Three upright gear shafts hang in ball bearings, whose outer rings must be kept from rising out of the floor of a round recess, 186 mm wide with a 66 mm bay round the first bearing; the rings' tops lie 0.2 mm below that floor. From the recess's centre, in mm, the bearings are at (-73.9, -31.3), 62 across, and at (-14.0, 39.9) and (45.6, -31.5), 72 across, and the turning parts on their shafts need 42 mm; M8 threads are at (62.4, 36.0), (-62.3, 46.9) and (-6.3, -71.7), and a loose rod's 17 mm head at (-21, -80) must be held down too. A helical gear lifts the first shaft with up to 390 N and runs 6.8 mm above the floor, oil collecting round the recess has to drain through all three bearings, and the yearly need is 60.

One flat plate can hold all three bearings and the rod, because their tops lie almost level with the floor. It is laser-cut from S235, tumbled and blackened.

At 184 mm across, it drops into the recess with 1 mm to spare all round. Its thickness of 4 mm leaves 2.8 mm under the running gear.

The holes are 52 mm over the small bearing and 62 mm over the large ones. The plate thus laps each outer ring by 5 mm and stays clear of the turning parts. It rests on the floor, so the rings keep their 0.2 mm of play.

A closed rim would keep the oil from the two large bearings. Slots 8 mm wide therefore lead from their holes to the edge. The small bearing lies so far out that its hole breaks through the rim anyway; over half of its ring stays lapped. Three 9 mm holes take the M8 screws.

The model, in CadQuery:

```python
"""Bearing retainer. Lies on the recess's floor, just over the three bearings; slots let the oil in to the two large ones."""

from math import acos, atan2, cos, degrees, dist, radians, sin
import cadquery as cq


def polar(radius, angle, centre=(0, 0)):
    return centre[0] + radius * cos(radians(angle)), centre[1] + radius * sin(radians(angle))


def heading(start, end):
    return degrees(atan2(end[1] - start[1], end[0] - start[0]))


CLEARANCE = {3: 3.4, 5: 5.5, 6: 6.6, 8: 9, 12: 13.5}
HELICAL_BEARING = (30, 62, 16)
UPPER_BEARING = (30, 72, 19)
TOP_OPENING = 186
MOTOR_AT = (-182, 0)
INPUT_MODULE, HELIX, INPUT_PAIR = 2.5, 15, (26, 36)
CHANGE_MODULE = 3
FAST_PAIR = (31, 31)
FINAL_MODULE = 4
FINAL_PAIR = (18, 52)
INPUT_CENTRES = INPUT_MODULE * sum(INPUT_PAIR) / 2 / cos(radians(HELIX))
CHANGE_CENTRES = CHANGE_MODULE * sum(FAST_PAIR) / 2
FIRST_AT = polar(INPUT_CENTRES, 203, MOTOR_AT)
THIRD_AT = polar(FINAL_MODULE * sum(FINAL_PAIR) / 2, 193)
SECOND_AT = polar(CHANGE_CENTRES, heading(FIRST_AT, THIRD_AT) + degrees(acos(dist(FIRST_AT, THIRD_AT) / 2 / CHANGE_CENTRES)), FIRST_AT)
RETAINER_THICK, RETAINER_LAP, OIL_SLOT, RETAINER_SCREWS = 4, 5, 8, [polar(72, 30), polar(78, 143), polar(72, 265)]


def relative(point, origin):
    return point[0] - origin[0], point[1] - origin[1]


UPPER_SEATS = [(FIRST_AT, HELICAL_BEARING), (SECOND_AT, UPPER_BEARING), (THIRD_AT, UPPER_BEARING)]

retainer = (
    cq.Workplane("XY")
    .circle(TOP_OPENING / 2 - 1)
    .pushPoints(RETAINER_SCREWS)
    .circle(CLEARANCE[8] / 2)
    .extrude(RETAINER_THICK)
)
for centre, (_, outside, _) in UPPER_SEATS:
    x, y = relative(centre, MOTOR_AT)
    seat = cq.Plane(origin=(x, y, 0), xDir=(x, y, 0), normal=(0, 0, 1))
    opening = cq.Workplane(seat).circle(outside / 2 - RETAINER_LAP).extrude(RETAINER_THICK)
    slot = cq.Workplane(seat).center(TOP_OPENING / 4, 0).rect(TOP_OPENING / 2, OIL_SLOT).extrude(RETAINER_THICK)
    retainer = retainer.cut(opening).cut(slot)

result = retainer
```
